A hobby servo with 270° of travel and 2 N m at stall has to swing a camera head through 340°, and this part on the servo drives the head's brass gear, which has 30 teeth of module 1, 20° pressure angle and 6 mm width. The servo's axis may be placed 33 to 38 mm from the head's; its round horn is 20 mm across with four M3 threads, 4 mm deep, on a 14 mm circle and a centre screw head under 6 mm, and 12 mm is free above the horn's face. It runs dry under a closed lid, in ten rovers a year.

The servo must gear up: 30 × 340 / 270 gives 37.8 teeth as the least. I take 40. The servo then uses 255°, which leaves 7.5° at each end for setting the horn, and the axes stand 35 mm apart, within the room given.

At stall the tooth force is 2 N m / 0.02 m = 100 N. Spread over a 6 mm face of module 1 that is roughly 43 MPa at the root, easy for 7075-T6, and a light gear suits the servo's small bearing. Running against brass also avoids aluminium on aluminium.

The blank is turned, drilled and hobbed. It is a plain disc, 6 mm thick like its mate, because the horn already serves as its hub. Four 3.4 mm holes take M3 x 10 screws, which fill the horn's 4 mm of thread, and a 6 mm hole clears the centre screw. The teeth are 0.1 mm thinner than nominal for backlash.

The model, in CadQuery:

```python
"""Servo gear."""

import math
import cadquery as cq

CLEAR = {3: 3.4, 4: 4.5, 5: 5.5, 8: 9, 12: 12.2, 16: 16.2}  # clearance holes by thread
HORN_PCD = 14
HORN_SCREW_D = 6
MODULE = 1
SERVO_TEETH = 40
GEAR_W = 6
BACKLASH = 0.1


def bolt_circle(pcd, count, start=45):
    return [(pcd / 2 * math.cos(a), pcd / 2 * math.sin(a)) for a in (math.radians(start + 360 * k / count) for k in range(count))]


def gear_outline(teeth):
    """Involute spur teeth, 20 degrees, the first on +x."""
    pitch, pressure = MODULE * teeth / 2, math.radians(20)
    base, root, tip = pitch * math.cos(pressure), pitch - 1.25 * MODULE, pitch + MODULE

    def flank(r, side, k):
        roll = math.acos(min(base / r, 1))
        half = (math.pi * MODULE / 2 - BACKLASH) / (2 * pitch) + math.tan(pressure) - pressure - math.tan(roll) + roll
        return r * math.cos(math.tau * k / teeth + side * half), r * math.sin(math.tau * k / teeth + side * half)

    gear = cq.Workplane("XY").moveTo(*flank(root, -1, 0))
    for k in range(teeth):
        if k > 0:
            gear = gear.lineTo(*flank(root, -1, k))
        gear = (
            gear.threePointArc(flank(pitch, -1, k), flank(tip, -1, k))
            .lineTo(*flank(tip, 1, k))
            .threePointArc(flank(pitch, 1, k), flank(root, 1, k))
        )
    return gear.close()


result = (
    gear_outline(SERVO_TEETH)
    .extrude(GEAR_W)
    .faces(">Z")
    .workplane(origin=(0, 0, 0))
    .hole(HORN_SCREW_D)
    .faces(">Z")
    .workplane(origin=(0, 0, 0))
    .pushPoints(bolt_circle(HORN_PCD, 4))
    .hole(CLEAR[3])
)
```
